At each end of a small air cylinder's stroke, something has to catch the piston quietly. The moving mass brings 0.078 J at 500 mm/s.

The part sits in a metal recess. From the recess floor: an undercut 13.1 mm in diameter and 1.1 mm high, then a 12.2 mm mouth up to the metal face at 1.8 mm. An 8 mm rod slides through the centre and must not be touched. The piston lands with a flat 12 mm boss and should meet the part 2.0 mm above the floor. Metal would meet metal 1.4 mm further on.

Air arrives outside the boss. It must get in under it at once, since the cylinder has to start at 1 bar. Expect dry air and grease. The part must stay put without glue. We use 10,000 a year.

The part must both yield and snap into an undercut, which suits a moulded urethane of 95 Shore A. At 10,000 a year a small mould is justified.

A 13 mm flange, 1 mm thick, holds it in the undercut. Above it a 12 mm pad rises to 2 mm, so the boss meets urethane 0.2 mm before the metal face's level. The 9.2 mm bore leaves 0.6 mm around the rod, into which the pad can bulge. Four vents, 1 mm wide and 0.2 mm deep, cross the pad and lead air under the boss.

The mould parts at the flange's top, and the outer walls have at least 3 degrees of draft both ways from there. If the pad gives 0.35 mm, the peak force is 2 × 0.078 / 0.00035 = 450 N. That figure and the life under repeated blows need a test.

The part in OpenSCAD (millimetres):

```openscad
// Bumper.

$fn = 96;

LEAD_IN = 0.3;  // chamfer on what is put into something, and on what takes it
BUMPER_D = 13;
BUMPER_BORE = 9.2;
BUMPER_T = 2;  // 95 Shore A; it bulges into its bore
BUMPER_FLANGE_T = 1;
BUMPER_PAD_D = 12;
BUMPER_DRAFT = 3;
VENTS = 4;  // let the air in under the piston's boss
VENT_W = 1;
VENT_H = 0.2;
eps = 0.01;

flange_lean = BUMPER_FLANGE_T * tan(BUMPER_DRAFT);
pad_lean = (BUMPER_T - BUMPER_FLANGE_T) * tan(BUMPER_DRAFT);

module bumper() {
    difference() {
        rotate_extrude()
            polygon([
                [BUMPER_BORE / 2 + BUMPER_T * tan(BUMPER_DRAFT), 0],
                [BUMPER_D / 2 - LEAD_IN, 0],
                [BUMPER_D / 2 - flange_lean, LEAD_IN],
                [BUMPER_D / 2, BUMPER_FLANGE_T],
                [BUMPER_PAD_D / 2, BUMPER_FLANGE_T],
                [BUMPER_PAD_D / 2 - pad_lean, BUMPER_T],
                [BUMPER_BORE / 2, BUMPER_T]
            ]);
        for (i = [0 : VENTS - 1])
            rotate([0, 0, i * 360 / VENTS])
                translate([0, -VENT_W / 2, BUMPER_T - VENT_H])
                    cube([BUMPER_D / 2, VENT_W, VENT_H + eps]);
    }
}

bumper();
```
